Three motor leads run along the top of each quadcopter arm, and grass, straps and fingers catch them. Design the cover that holds them down.

The leads are 3.0 mm in diameter and lie side by side at 3.1 mm pitch. They are threaded through from one end. The arm's top is flat and 14 mm wide. Measured along the arm from the aircraft's centre, the leads come down from an arch over a screw at 54 mm, and enter a clamped sleeve at 193.5 mm. Keep the cover between 75 and 190 mm, so that they can bend at both ends.

It carries no load beyond knocks and propeller wash. It must insulate, and no screw may go into the arm. 8,000 a year.

The section never changes along the leads, so this is a PVC extrusion sawn to length. It insulates, and one die serves the 800 m used in a year.

The bore is 10 x 3.6 mm. Three leads side by side measure 9.2 x 3.0 mm, which leaves 0.8 mm across and 0.6 mm in height for threading. The wall is 0.8 mm all round, so the outside is 11.6 x 5.2 mm.

The closed floor gives a flat face for adhesive tape and keeps the leads off the metal. On a 14 mm arm it leaves 1.2 mm at each side, so no edge overhangs. The upper corners have a 2 mm radius, so straps and grass slide off.

At 100 mm long it can start at 82 mm and end at 182 mm. That leaves 28 mm for the leads to come down from their arch, and 11.5 mm before the sleeve.

The model, in OpenSCAD:

```openscad
// Wire cover. It runs along +x from its inner end, which sits 82 mm from the aircraft's centre; z = 0 is the underside, on the arm.

$fn = 96;

COVER_L = 100;
COVER_W = 11.6;
COVER_H = 5.2;
COVER_WALL = 0.8;
COVER_R = 2;
COVER_BOTTOM_R = 0.3;


// The cover's outline, set in by wall.
module cover_section(wall) {
    w = COVER_W / 2 - wall;
    r = COVER_R - wall;
    hull()
        for (side = [-1, 1]) {
            translate([side * (w - COVER_BOTTOM_R), wall + COVER_BOTTOM_R])
                circle(r = COVER_BOTTOM_R);
            translate([side * (w - r), COVER_H - wall - r])
                circle(r = r);
        }
}


module cover() {
    rotate([90, 0, 90])
        linear_extrude(height = COVER_L)
            difference() {
                cover_section(0);
                cover_section(COVER_WALL);
            }
}


cover();
```
